Some buyers of a spraying drone add a rear-facing radar later. Every aircraft leaves with a holder for it under the rear cross tube.

Datum: the cross tube's axis at mid-width.
- Existing clamps offer flats 11 mm below the axis, with M3 screws 12.5 mm ahead and behind, and 16 mm to the left and right.
- The radar hangs between two side supports with at least 70 mm clear width.
- It is held at two points on each side, 29 mm behind the axis and 47 and 72 mm below it, through 9 mm holes.
- Allow for 0.35 kg at 3 g.
- The ground is 197 mm below the axis; keep at least 100 mm free.
- Mist and mud. 3,000 a year.

Two side supports and a top that joins them make a channel, so one laser-cut blank with two folds is enough. I use 2.28 mm 5052-H32, which folds without cracking and resists the mist; it is tumbled and anodised.

The channel is 76 mm wide outside, which leaves 71 mm between the cheeks. Its top is 36 mm long and lies against the clamps' flats, with four 3.4 mm holes for their screws.

The cheeks slope rearwards to reach the radar's holes, 29 mm behind the tube, and end 42 mm behind it. Their front edge is cut away diagonally, since nothing hangs there. The lowest edge is 83 mm under the tube's axis, so 114 mm of ground clearance remains. The radar's load is only about 10 N at 3 g. Inside bends have a 2.5 mm radius.

The part in CadQuery (millimetres):

```python
"""Spare bracket. Carries a rear radar, where one is ordered.

z = 0 is its upper face, 11 mm below the cross tube's axis; +x points to the rear.
"""

import cadquery as cq

CLAMP_SCREW = 12.5
CLAMP_Y = (16, 62)
SHEET_T, SHEET_BEND = 2.28, 2.5
SIDES = (-1, 1)
CLEAR = {3: 3.4, 4: 4.5, 5: 5.5, 6: 6.6}

SPARE_Y = 38
SPARE_CHEEK, SPARE_EYES = [(-18, 0), (18, 0), (18, -10), (42, -34, 8), (42, -72, 10), (16, -72, 10), (-18, -14, 6)], [(29, -36), (29, -61)]


def spare_holes():
    return [(u * CLAMP_SCREW, v * CLAMP_Y[0]) for u in SIDES for v in SIDES]


def channel(width, top, radius):
    """A block along x with its two upper edges rounded."""
    return (
        cq.Workplane("XY", origin=(0, 0, top - 100))
        .box(100, width, 100, centered=(True, True, False))
        .edges("|X and >Z")
        .fillet(radius)
    )


cheek = (
    cq.Workplane("XZ", origin=(0, 50, 0))
    .polyline([p[:2] for p in SPARE_CHEEK])
    .close()
    .extrude(100)
)
for x, z, r in [p for p in SPARE_CHEEK if len(p) > 2]:
    cheek = cheek.edges(cq.selectors.NearestToPointSelector((x, 0, z))).fillet(r)

eyes = cq.Workplane("XZ", origin=(0, 50, 0)).pushPoints(SPARE_EYES).circle(9 / 2).extrude(100)
screws = cq.Workplane("XY").pushPoints(spare_holes()).circle(CLEAR[3] / 2).extrude(-SHEET_T)

bracket = (
    channel(2 * SPARE_Y, 0, SHEET_BEND + SHEET_T)
    .cut(channel(2 * (SPARE_Y - SHEET_T), -SHEET_T, SHEET_BEND))
    .intersect(cheek)
    .cut(eyes)
    .cut(screws)
)

result = bracket
```
